Job: connect the motor's crank to the rocking lever of a camera window's wiper. The two pins are 63 mm apart. Both are stainless shoulder screws, 4 mm across with a 4 mm long shoulder and a 7 mm head, and both levers lie in one plane.

The crank turns at 35 rpm, sometimes for hours. If the blade is frozen to the glass, the motor stalls and the rod sees up to 150 N, push or pull. It sits under a hood outside the sealed housing, so damp and dust reach it, and greasing will be rare. We need 80 a year.

Poor greasing decides the material. Phosphor bronze runs on stainless pins by itself, so the link is its own bearing and needs no bushes.

Since both levers share a plane, the link can be flat: a 3.04 mm strip, laser-cut, with the two eyes reamed afterwards to 4.03 mm because a laser's edge is too rough to run on. At stall the eye carries 150 / (4 × 3.04) = 12 MPa, which is light for slow bronze.

The 4 mm shoulders leave almost 1 mm of side play, so the link can't be pinched when the screws are tightened and tolerates levers that aren't quite level.

It is 11 mm wide with round ends. That leaves 3.5 mm of metal round each eye and covers the 7 mm screw heads. Nothing is gained by waisting the middle.

The model, in build123d:

```python
"""Wiper link."""

from build123d import *

T30 = 3.04
LINK_L = 63
LINK_PIN = 4
DOWN = (Align.CENTER, Align.CENTER, Align.MAX)
SUB = Mode.SUBTRACT


def prism(sketch, plane, start, end, mode=Mode.ADD):
    """Extrudes a sketch between two levels of a plane."""
    with BuildSketch() as laid:
        add(sketch)
    extrude(plane.offset(start).from_local_coords(laid.sketch), amount=end - start, dir=plane.z_dir, mode=mode)


def on(plane, level, spots, flip=False):
    """Places on a face, their z pointing out of it."""
    return [plane.location * Location((a, b, level), (180 * flip, 0, 0)) for a, b in spots]


def drill(places, d, depth, point=False):
    with Locations(*places):
        Cylinder(d / 2, depth, align=DOWN, mode=SUB)
        if point:
            with Locations((0, 0, -depth)):
                Cone(0, d / 2, 0.3 * d, align=DOWN, mode=SUB)


def cut_sheet(sketch, thick, *holes):
    """A flat piece on z = 0; holes are (diameter, places)."""
    with BuildPart() as sheet:
        prism(sketch, Plane.XY, 0, thick)
        for d, spots in holes:
            drill(on(Plane.XY, thick, spots), d, thick)
    return sheet.part


with BuildSketch() as link:
    with Locations((LINK_L / 2, 0)):
        SlotCenterToCenter(LINK_L, 11)

result = cut_sheet(link.sketch, T30, (LINK_PIN + 0.03, [(0, 0), (LINK_L, 0)]))
```
